- Keeps a fan motor's cord up against the ceiling timber on its way to a junction box.
- Datum: on the underside of the timber, where the centrelines of a joist and a trimmer cross. The joist runs along y; the trimmer butts on its side and runs along +x. Both are 38 mm wide and flush below.
- Cord: 8 mm across, rubber, running along y at x = 23.5 mm. It must stay within 20 mm of the timber.
- At the guide, the fan's guard passes about 110 mm from the cord, towards +x and +y. Further along +y, the cord crosses above the guard's rim.
- Timber screws: 4.8 x 50 mm.
- A fitter may tug the cord with 50 N.
- Ammonia, dust, hosing; 1,000 a year.

The cord passes right beside the joint of the two timbers, so the guide bridges it, with one screw in the joist and one in the trimmer. Set 85 mm apart, they also stop it from turning when the cord is tugged.

HDPE suits the place: it neither rusts nor rots, and a smooth plastic bore is kind to a rubber sheath. At this number a mould is not worth having, so the block is sawn from bar and drilled.

It is 110 x 34 x 18 mm. The cord's hole is 9 mm, 1 mm over the cord, and lies halfway down, 9 mm below the timber, with 4.5 mm of plastic above and below. The 5.5 mm screw holes leave 32 mm of each screw in the wood. The long edges are rounded to 2 mm. A tugged cord bends over the mouths of its hole and could chafe on a square edge, so both mouths are rounded to 1.5 mm. That widens them to 12 mm, which fits on the 14 mm flat between the rounded long edges.

CAD program (OpenSCAD, mm):

```openscad
/* Cord guide. Leads the motor's cord along the joist, clear of the fan. Origin: the middle of its top face,
which lies at x = 42.5, y = 5 from the brief's datum. Measured from the fan's axis, the joist's centreline is at
x = -JOIST_X, the cord at GLAND_X and the guide's middle at GUIDE_X. */

$fn = 96;

CLEAR_5 = 5.5;
JOIST_X = 609.5;
GLAND_X = -586;
GUIDE_X = -567;
GUIDE_L = 110;
GUIDE_W = 34;
GUIDE_H = 18;
GUIDE_EDGE = 2;
GUIDE_MOUTH = 1.5;  // a tugged cord bends over the mouths of its hole
GUIDE_SCREW = JOIST_X + GUIDE_X;
GUIDE_HOLE = 9;
eps = 0.01;

module cord_hole() {
    r = GUIDE_HOLE / 2 + GUIDE_MOUTH;
    y = GUIDE_W / 2 - GUIDE_MOUTH;
    step = 360 / $fn;

    translate([GLAND_X - GUIDE_X, 0, -GUIDE_H / 2])
        rotate([90, 0, 0])
            rotate_extrude()
                polygon(concat(
                    [[0, -GUIDE_W / 2 - eps], [r, -GUIDE_W / 2 - eps]],
                    [for (a = [270 : -step : 180]) [r + GUIDE_MOUTH * cos(a), -y + GUIDE_MOUTH * sin(a)]],
                    [for (a = [180 : -step : 90]) [r + GUIDE_MOUTH * cos(a), y + GUIDE_MOUTH * sin(a)]],
                    [[r, GUIDE_W / 2 + eps], [0, GUIDE_W / 2 + eps]]
                ));
}

module guide() {
    difference() {
        translate([0, 0, -GUIDE_H / 2])
            rotate([90, 0, 90])
                linear_extrude(GUIDE_L, center = true)
                    offset(r = GUIDE_EDGE)
                        offset(delta = -GUIDE_EDGE)
                            square([GUIDE_W, GUIDE_H], center = true);

        for (x = [-GUIDE_SCREW, GUIDE_SCREW])
            translate([x, 0, -GUIDE_H - eps])
                cylinder(d = CLEAR_5, h = GUIDE_H + 2 * eps);

        cord_hole();
    }
}

guide();
```
